The outer case of a small 12 V wiper motor holds two magnets, closes their magnetic circuit and carries the shaft's rear bearing. Lengths are from the inner edge of its open rim; the rolled rim's outer edge stands 2.1 mm further out.

- It fits on a machined aluminium spigot, 55.5 mm across up to 4 mm, which then tapers to 54.3 mm at its end, at 5.2 mm. A groove at the spigot's root, 1 mm deep, lies under the rim. The joint must be tight to water and never loosen.
- Two ferrite arcs of 27 mm outer radius lie from 7.5 to 42.5 mm. Each gives a flux of 0.62 mWb, half of which returns round each side.
- The winding reaches 48 mm, at a radius of 18 mm.
- Rear bush: 17 mm outside, from 55 to 61 mm. The shaft ends at 61.5 mm.
- Room outside: 68 mm across, 75 mm long.
- Salt spray. 100,000 a year.

Steel is needed for the flux, and a closed cup for the water, so the can is deep drawn from DC01 in several steps and zinc plated.

The flux sets the wall. Half a pole's flux, 0.31 mWb, returns through the straight wall round the magnets, 45 mm long, and through the sloping end, 20 mm along its slope. At 3 mm thick they offer 195 mm², which makes 1.6 T on average, a little under where mild steel saturates. The straight wall is the more heavily loaded, but as it nears saturation the end takes a larger share. A 2 mm wall would need 2.4 T, which the steel can't carry, and the motor would lose strength.

The body is 54 mm inside, to suit the magnets, and 60 mm outside. Its mouth widens to 55.5 mm for the spigot, and the step between them seats on the spigot's end. The rim is rolled 1 mm inward into the groove, which holds the can without screws.

The far end slopes in, clear of the winding, to a closed boss of 17 mm bore that takes the bush. The boss's floor leaves 1.5 mm behind the shaft. Radii at the bends let the metal flow in drawing.

CAD program (FreeCAD, mm):

```python
"""Can. Its axis is z, and the inner edge of its open rim, from which the brief counts, stands at z = 61.5."""

import math

import FreeCAD as App
import Part
from FreeCAD import Vector

CAN_D, CAN_MOUTH_D = 60, 61.5
CAN_T, CAN_BOSS_BORE, CAN_ROLL = 3, 17, 1  # the wall returns the magnets' flux; its rim is rolled in over a bead of sealant
CAN_RIM, CAN_SEAT, CAN_CORNER, CAN_CONE, CAN_END = 61.5, 65.5, 106.5, 113.5, 127.5
SPIGOT_R = CAN_MOUTH_D / 2 - CAN_T


def strip(corners, thickness):
    """A section of even thickness on one side of a line with rounded corners."""
    points = [Vector(x, 0, z) for x, z, _ in corners]
    ways = [(q - p).normalize() for p, q in zip(points, points[1:])]

    # points along the line, each with its direction: the ends, and the start, middle and end of each arc
    stations = [(points[0], ways[0])]
    for point, before, after, (_, _, radius) in zip(points[1:], ways, ways[1:], corners[1:]):
        half = before.getAngle(after) / 2
        setback = radius * math.tan(half)
        inward = (after - before).normalize()
        stations += [
            (point - before * setback, before),
            (point + inward * (radius / math.cos(half) - radius), (before + after).normalize()),
            (point + after * setback, after),
        ]
    stations.append((points[-1], ways[-1]))

    inner = [p for p, _ in stations]
    outer = [p + Vector(way.z, 0, -way.x) * thickness for p, way in reversed(stations)]

    edges = []
    for line, other in ((inner, outer), (outer, inner)):
        for i in range(1, len(line) - 1, 3):
            edges.append(Part.LineSegment(line[i - 1], line[i]).toShape())
            edges.append(Part.Arc(line[i], line[i + 1], line[i + 2]).toShape())
        edges.append(Part.LineSegment(line[-2], line[-1]).toShape())
        edges.append(Part.LineSegment(line[-1], other[0]).toShape())
    return Part.Face(Part.Wire(edges))


def can_line(rolled=True):
    """The can's inner face, from its rim to its axis, as (radius, place along the armature, corner radius)."""
    mouth, body, boss, end = SPIGOT_R, CAN_D / 2 - CAN_T, CAN_BOSS_BORE / 2, CAN_END - CAN_T
    rim = [(mouth - CAN_ROLL, CAN_RIM, 0), (mouth, CAN_RIM + CAN_ROLL, CAN_T / 2)] if rolled else [(mouth, CAN_RIM - 1.5, 0)]
    return rim + [(mouth, CAN_SEAT, 2), (body, CAN_SEAT + 1.5, CAN_T + 1), (body, CAN_CORNER, 2), (boss, CAN_CONE, CAN_T + 2.5), (boss, end, 2), (0, end, 0)]


rolled = True

can = strip(can_line(rolled), CAN_T).revolve(Vector(0, 0, 0), Vector(0, 0, 1), 360)

result = can
Part.show(result)
```
